Two sprung rollers press on a star wheel and throw a switch's shaft from one position to the next. This part carries one roller and passes the spring's force to it. Distances are from the roller's axis, toward the spring.
- Roller: 10 mm across, 11.4 mm long, on a 4 x 20 mm pin that must stay put.
- Guide: a square channel, 20.6 mm wide, in a glass-filled nylon case. Stroke about 6 mm.
- Coil spring: 20 mm outside, 15 mm inside, standing at 8 mm. It gives 193 N at rest and 313 N at full stroke.
- The star also pushes sideways: 7 N m over two rollers at 17 mm is about 200 N.
- For assembly, a 3.5 mm tapping screw along the spring's axis pulls this part back against about 235 N. The screw stays in and moves with it.
- The cup round the screw's head starts at 23.2 mm and stays fixed during the stroke.
- 2,000 a year, greased.

The part slides under a side load of about 200 N, so I mould it in acetal, which runs well against the nylon guide. It is a block 20.2 mm square, 0.2 mm clear on each side, and 12.5 mm long in the guide.

One end is a fork. Its slot is 11.9 mm wide for the 11.4 mm roller, and its floor clears the roller by 0.5 mm. The cheeks are about 4.1 mm thick: 313 N / (2 x 4.1 x 4) = 9.5 MPa under the pin, which is modest for acetal. The pin's holes are reamed through both cheeks in one pass, to 3.95 mm, so they line up and grip the pin.

On the back, a ring 14.6 mm across centres the spring from inside. Within it a post, 7 mm across with a 2.8 mm pilot hole, gives the assembly screw its thread. The post is 8 mm long and ends at 16 mm. The cup starts at 23.2 mm, so a stroke of 6 mm still leaves about 1 mm between them.

The model, in CadQuery:

```python
"""Plunger. A fork about its roller's axis; the spring stands on the spigot on its back."""

import cadquery as cq

DRAFT = 0.5
WALL = 2.5
PIN_D = 4
PLUNGER_SEAT = PIN_D - 0.05
ROLLER_D = 10
ROLLER_L = 11.4
GUIDE = 20.6
PLUNGER_WIDE = 20.2
PLUNGER_TOP = 8
PLUNGER_TIP = -4.5
PLUNGER_SPIGOT = (14.6, 1.5)
PLUNGER_POST, PLUNGER_PILOT = (7, 8), 2.8  # for the screw that cages the spring between plunger and seat


def plunger_block():
    outline = cq.Sketch().rect(PLUNGER_WIDE, PLUNGER_WIDE).vertices().fillet(1)
    return (
        cq.Workplane("ZX", origin=(0, PLUNGER_TIP, 0))
        .placeSketch(outline)
        .extrude(PLUNGER_TOP - PLUNGER_TIP, taper=DRAFT)
    )


def plunger_moulding():
    back = cq.Workplane("ZX", origin=(0, PLUNGER_TOP, 0))
    spigot = back.circle(PLUNGER_SPIGOT[0] / 2).extrude(PLUNGER_SPIGOT[1], taper=15)
    recess = (
        cq.Workplane("XZ", origin=(0, PLUNGER_TOP + PLUNGER_SPIGOT[1], 0))
        .circle(PLUNGER_SPIGOT[0] / 2 - WALL)
        .extrude(PLUNGER_SPIGOT[1], taper=15)
    )
    post = back.circle(PLUNGER_POST[0] / 2).extrude(PLUNGER_POST[1], taper=1)
    pilot = cq.Workplane("ZX").circle(PLUNGER_PILOT / 2).extrude(PLUNGER_TOP + PLUNGER_POST[1])
    slot = (
        cq.Workplane("ZX", origin=(0, PLUNGER_TIP, 0))
        .rect(ROLLER_L + 0.5, 2 * GUIDE)
        .extrude(ROLLER_D / 2 + 0.5 - PLUNGER_TIP, taper=DRAFT)
    )
    return plunger_block().union(spigot).cut(recess).union(post).cut(pilot).cut(slot)


pin_hole = cq.Workplane("XY").circle(PLUNGER_SEAT / 2).extrude(PLUNGER_WIDE, both=True)

result = plunger_moulding().cut(pin_hole)
```
